- Carries the drive and brake torque from a flange to a wheel disc, 50 mm from the axle's centre.
- Datum: the disc's outer face. The disc is 8 mm thick with a 20.3 mm hole; the flange behind it is 16 mm thick with a reamed 20 mm hole.
- Torque: up to 450 N m, reversing.
- A 60 mm hub stands 74 mm out of the disc beside the pin.
- Behind the flange there are 20 mm to a fixed bearing housing.
- A fitter in gloves takes it out when changing a wheel. Many of the machine's other joints use 4 mm R-clips for 20 mm pins.
- Mud and wet concrete.
- Four per machine, 600 a year.

450 N m at 50 mm is 9 kN. Over a 20 mm shank that is 29 MPa in shear and 56 MPa against the 8 mm disc, so plain C45 serves without hardening.

The shank is turned to 19.94 mm, a sliding fit in the reamed flange. A 4.5 mm cross hole takes the clip just behind the flange. The end runs 11.4 mm past the flange and leaves about 8.6 mm to the bearing housing.

The head is 26 mm across and 55 mm long. A normal 5 mm head would sit in the corner beside the hub, where a glove finds no hold. This one stands out far enough to grip and still clears the hub by 7 mm. The tip is chamfered so that it finds both holes. Zinc plating keeps rust from locking it in.

The part in CadQuery (millimetres):

```python
"""Drive pin."""

import cadquery as cq

DISC_T = 8
DRIVE_FLANGE_T = 16
PIN_D = 20
PIN_PLAY = 0.06
CLIP_WIRE = 4
CLIP_HOLE = 4.5


def clip_drop(grip):
    """From under a pin's head to its R-clip."""
    return grip + CLIP_WIRE / 2 + 0.4


DRIVE_GRIP = DISC_T + DRIVE_FLANGE_T
head_d = 26
head_h = 55

r, head, end = (PIN_D - PIN_PLAY) / 2, head_d / 2, -clip_drop(DRIVE_GRIP) - 9

pin = (
    cq.Workplane("XZ")
    .polyline([
        (0, end), (r - 1.5, end), (r, end + 2.5), (r, 0),
        (head, 0), (head, head_h - 1), (head - 1, head_h), (0, head_h),
    ])
    .close()
    .revolve(360, (0, 0), (0, 1))
)
clip_hole = (
    cq.Workplane("YZ", origin=(0, 0, -clip_drop(DRIVE_GRIP)))
    .circle(CLIP_HOLE / 2)
    .extrude(PIN_D, both=True)
)

result = pin.cut(clip_hole)
```
